At the bottom of a U-shaped heat exchanger, one plate keeps 91 soft PFA tubes of 3.2 ± 0.05 mm apart in hot acid, and 1,000 are needed a year. Measured from the plate's centre, with its length laid level (in the tank one end points at the floor), the tubes cross it square in eleven level rows 4.8 mm apart: eleven tubes at 10.7 mm pitch in the middle row, and one fewer in each row above and below, every row centred. The plate must stay where it is set on the tubes under its own weight, without scoring them, and must touch the tank before they do, by at least 30 mm towards the floor and 3 mm at the bundle's broad faces.

Hot acids and soft tubes call for PTFE, and a flat plate with round holes can be drilled and milled from sheet without a mould.

The outermost tube's surface lies 55.1 mm from the centre. A length of 190 mm puts the plate's end 40 mm beyond it. Both ends are alike, so the plate fits either way round. The top row's tubes reach 25.6 mm, and the 60 mm height leaves 4.4 mm past them.

Eighty-five holes are 3.4 mm, which lets the thickest tube slide through with 0.15 mm to spare. The six at the corners of the hexagon are 3.1 mm. They grip their tubes by friction, since a weld's heat would melt their 0.3 mm walls. At 4 mm thick the plate weighs about 90 g, so the grip has only 0.9 N to carry. The narrowest web between holes is 3.8 mm, or 3.4 mm at the faces, where the chamfers widen the holes.

Sharp edges on the holes would score the soft tubes as they are drawn through, worst in the six tight ones. Both ends of all 91 holes therefore have a 0.2 mm chamfer; it opens the tight holes' mouths to 3.5 mm, wider than the thickest tube.

The part in FreeCAD (millimetres):

```python
"""Apex spacer."""

import FreeCAD as App
import Part
from FreeCAD import Vector

ROWS = "ABCDEF"
RINGS = len(ROWS) - 1
ALL_TUBES = [(row, place) for row in range(RINGS + 1) for place in range(1, 2 * RINGS + 2 - row)]
ROW_RISE = 4.8
APEX_PITCH = 10.7
SPACER_H = 60
SPACER_T = 4
SPACER_CORNER = 1
EDGE_BREAK = 0.2  # keeps the holes from scoring the tubes
APEX_L = 190
APEX_HOLE = 3.4
GRIP_HOLE = 3.1
CORNER_TUBES = [(0, 1), (0, 2 * RINGS + 1), (RINGS, 1), (RINGS, RINGS + 1)]
FREE_TUBES = [tube for tube in ALL_TUBES if tube not in CORNER_TUBES]


def hole(row, place):
    """Where a tube crosses the plate: along its length and its height from the centre."""
    return (place - 1 - RINGS + row / 2) * APEX_PITCH, row * ROW_RISE


def hole_field(tubes):
    upper = [hole(*tube) for tube in tubes]
    return upper + [(out, -up) for out, up in upper if up]


def drills(tubes, diameter):
    return [
        Part.makeCylinder(diameter / 2, SPACER_T + 2, Vector(out, up, -SPACER_T / 2 - 1))
        for out, up in hole_field(tubes)
    ]


plate = Part.makeBox(APEX_L, SPACER_H, SPACER_T, Vector(-APEX_L / 2, -SPACER_H / 2, -SPACER_T / 2))
corners = [e for e in plate.Edges if abs(e.BoundBox.ZLength - SPACER_T) < 0.01]
plate = plate.makeFillet(SPACER_CORNER, corners)

plate = plate.cut(drills(FREE_TUBES, APEX_HOLE) + drills(CORNER_TUBES, GRIP_HOLE))
# Only the holes' rims are full circles, with a single vertex
rims = [e for e in plate.Edges if len(e.Vertexes) == 1]
result = plate.makeChamfer(EDGE_BREAK, rims)
Part.show(result)
```
